- Turned by a knob, it moves a vacuum valve's stem 18.2 mm, and stops it at both ends.
- Heights from the bonnet's outer face:
  - Stem: stainless, left-hand 1/2-10 Acme. When shut, its 13.9 mm shoulder is at 35 and its thread runs from 39 to its top at 67, with a 14.5 mm stop disc above that. It rises to open.
  - Needle thrust bearing, 20 x 35 mm, from 54 to 58: takes the load of shutting
  - Ball bearing, 20 x 32 x 7 mm, from 60 to 67: takes the load of opening
  - Knob: 20 mm bore from 68.7 to 78, M6 set screw at 72.7, tightened to 1.5 N m at most
  - Below: a fixed bush ends at 51, in a 38 mm cavity
- The stop disc's screw must stay visible from above.
- Load: 2 N m at the knob, which puts up to 1.5 kN on the stem.
- Greased, in air, below 60 °C; 50,000 cycles between services.
- 500 a year.

Stainless on stainless would gall, so the nut is brass. C360 turns cleanly, and all its fits lie on one axis.

- **Thread:** it runs from 53.2 to 67 mm. At 1.5 kN the 3.9 turns engaged when open see 1,500/(3.9 x 40) = 10 MPa.
- **Stops:** above and below the thread the bore opens to 15 mm, which leaves two ledges. The disc lands on the upper one when shut. The shoulder meets the lower one after 18.2 mm. Extra hand force is caught there and never reaches the valve's linkage. The smaller contact, at the shoulder, sees 1,500/24 = 63 MPa.
- **Collar:** 34 mm across and 2.5 mm thick, it backs the thrust bearing and stays clear of the bush.
- **Shank:** 19.99 mm, a push fit in the ball bearing. A retaining ring in a groove above the bearing passes on the opening load.
- **Top:** a flat 0.4 mm deep gives the set screw its grip. The wall behind it is 2.1 mm thick, so more than 1.5 N m on the screw could press it in onto the stop disc. The open bore shows the stop screw rising.

The part in CadQuery (millimetres):

```python
"""Drive nut."""

from math import acos, atan2, cos, radians, sin, sqrt
import cadquery as cq

EDGE, BREAK = 0.5, 0.3  # chamfers
PLAY = 0.05
SNUG = 0.01
ACT_Y = 24
ACT_H = 79
KNOB_H = 12.7
KNOB_LIP = 1
SET_Z = ACT_H - KNOB_H / 2
BLOCK_Z = 58
BOSS_TOP = 67
NUT_D, NUT_BORE, NUT_FLAT, FLAT_W, NUT_TOP = 20, 15, 0.4, 6, ACT_H - KNOB_LIP
THRUST_D = 35
THRUST_W = 4
RING_D = 19
RING_GROOVE = 1.3
RING_Z = BOSS_TOP + 0.05
THRUST_Z = BLOCK_Z - THRUST_W
NUT_Z = THRUST_Z - 2.5
ACME_D = 12.7
STEM_TOP = 67
SHOULDER_Z = 35
CAR_X = -0.8
HITCH_X = 25


def elbow(a, reach_a, b, reach_b):
    """Where two links from a and b meet."""
    span = abs(b - a)
    angle = atan2((b - a).imag, (b - a).real) - acos((reach_a**2 + span**2 - reach_b**2) / (2 * reach_a * span))
    return a + reach_a * complex(cos(angle), sin(angle))


def stem_pins(knee):
    """The stem link's two pins for a place of the knee."""
    arm = PIVOT + (knee - PIVOT) * ARM_L / UPPER_L
    return arm, complex(arm.real + sqrt(STEM_LINK_L**2 - (arm.imag - ACT_Y) ** 2), ACT_Y)


PIVOT, UPPER_L, ARM_L, STEM_LINK_L = 116.5 + 36.5j, 65.5, 20, 18.5
TRAVEL, PAST_CENTRE = 74, radians(8)  # how far the linkage moves the carriage that bears the valve's gate, and the linkage's knee angle from straight when the stop disc lands
HITCH = complex(CAR_X + HITCH_X)
LOWER_L = sqrt(abs(PIVOT - HITCH) ** 2 - (UPPER_L * sin(PAST_CENTRE)) ** 2) - UPPER_L * cos(PAST_CENTRE)
KNEE, KNEE_OPEN = elbow(PIVOT, UPPER_L, HITCH, LOWER_L), elbow(HITCH + TRAVEL, LOWER_L, PIVOT, UPPER_L)
(_, FORK), (_, FORK_OPEN) = stem_pins(KNEE), stem_pins(KNEE_OPEN)
STROKE = (FORK_OPEN - FORK).real


def section(*steps):
    """A turned half section from (diameter, height)."""
    return [(d / 2, z) for d, z in steps]


NUT_SECTION = section((NUT_BORE, NUT_Z), (THRUST_D - 1, NUT_Z), (THRUST_D - 1, THRUST_Z), (NUT_D - SNUG, THRUST_Z),
                      (NUT_D - SNUG, RING_Z), (RING_D, RING_Z), (RING_D, RING_Z + RING_GROOVE), (NUT_D - PLAY, RING_Z + RING_GROOVE),
                      (NUT_D - PLAY, NUT_TOP), (NUT_BORE, NUT_TOP), (NUT_BORE, STEM_TOP), (ACME_D, STEM_TOP),
                      (ACME_D, SHOULDER_Z + STROKE), (NUT_BORE, SHOULDER_Z + STROKE))

inner = cq.selectors.RadiusNthSelector(0)
outer = cq.selectors.RadiusNthSelector(-1)

nut = (
    cq.Workplane("XZ")
    .polyline(NUT_SECTION)
    .close()
    .revolve(360, (0, 0, 0), (0, 1, 0))
    .faces("<Z").edges(inner).chamfer(EDGE)
    .edges(outer).chamfer(BREAK)  # both rims of the thrust flange
    .faces(">Z").edges(outer).chamfer(EDGE)
    .faces(">Z").edges(inner).chamfer(BREAK)
)

# flat for the set screw
flat = cq.Workplane("XY", origin=(NUT_D / 2, 0, SET_Z)).box(2 * NUT_FLAT, NUT_D, FLAT_W)

result = nut.cut(flat)
```
